- Top stop of a pipette's plunger, and its calibration: moving it 1 mm changes the volume by 1.25 µL. Laboratories adjust it to about 0.1 µL.
- It sits in the upper end of the brass volume screw. Datum: that end. A 6.1 mm bore reaches 5 mm down, then an M6 × 0.5 thread to 11.5 mm.
- The plunger rod, ground stainless, 3.45 mm across, slides through and needs guiding here. Its shoulder, a hexagon 4.5 mm across flats, strikes the plug 10 mm below the datum. A spring holds it there with up to 5.9 N.
- For calibrating, the button comes off, and a tubular key reaches down over the rod. Nothing may stand above the datum.
- The setting must survive daily use and knocks. A 4.5 × 1 mm NBR ring is available as a brake.
- We need 30,000 a year, for indoor use.

Adjusting to 0.1 µL means moving the stop by 0.08 mm. The M6 × 0.5 thread gives 0.5 × 1.25 = 0.625 µL a turn, so 0.1 µL is about a sixth of a turn, easily done by hand.

I turn the plug from free-cutting brass. Stop face, bore and thread are cut in one chucking, so the face is square to the rod.

- **Length:** 9 mm. The top lies 1 mm below the screw's end, and nearly 5 mm of thread is engaged.
- **Bore:** 3.5 mm, which guides the rod over the plug's length with 0.05 mm of play.
- **Stop face:** the hexagon bears on about 7.9 mm², so 5.9 N gives 0.7 MPa.
- **Groove:** 4.5 mm across at its bottom and 1.3 mm wide. In the 6.1 mm bore the ring has 0.8 mm for its 1 mm cord. That 20% squeeze holds the setting. The wall left under it is 0.5 mm.
- **Slot:** 1 mm wide and deep across the top, open to the key on both sides of the rod.

CAD program (CadQuery, mm):

```python
"""Stop plug. The plunger's top stop. z = 0 is the stop face, 10 mm below the volume screw's upper end, and z points up toward that end. With the button pulled off, a tubular key turns it to calibrate; the O-ring in its groove keeps the setting."""

import cadquery as cq

PLUG_D = 6
PLUG_L = 9
PLUG_SLOT = 1
BRAKE_D = 4.5
BRAKE_Z = 5.7
BRAKE_W = 1.3
GUIDE_D = 3.5

plug = (
    cq.Workplane("XY")
    .circle(PLUG_D / 2)
    .extrude(PLUG_L)
    .edges("%CIRCLE")
    .chamfer(0.3)
    .faces(">Z")
    .workplane()
    .hole(GUIDE_D)
)

groove = (
    cq.Workplane("XY", origin=(0, 0, BRAKE_Z))
    .circle((PLUG_D + 1) / 2)
    .circle(BRAKE_D / 2)
    .extrude(BRAKE_W)
)

slot = cq.Workplane("XY", origin=(0, 0, PLUG_L - PLUG_SLOT)).box(
    PLUG_D, PLUG_SLOT, PLUG_SLOT, centered=(True, True, False)
)

result = plug.cut(groove).cut(slot)
```
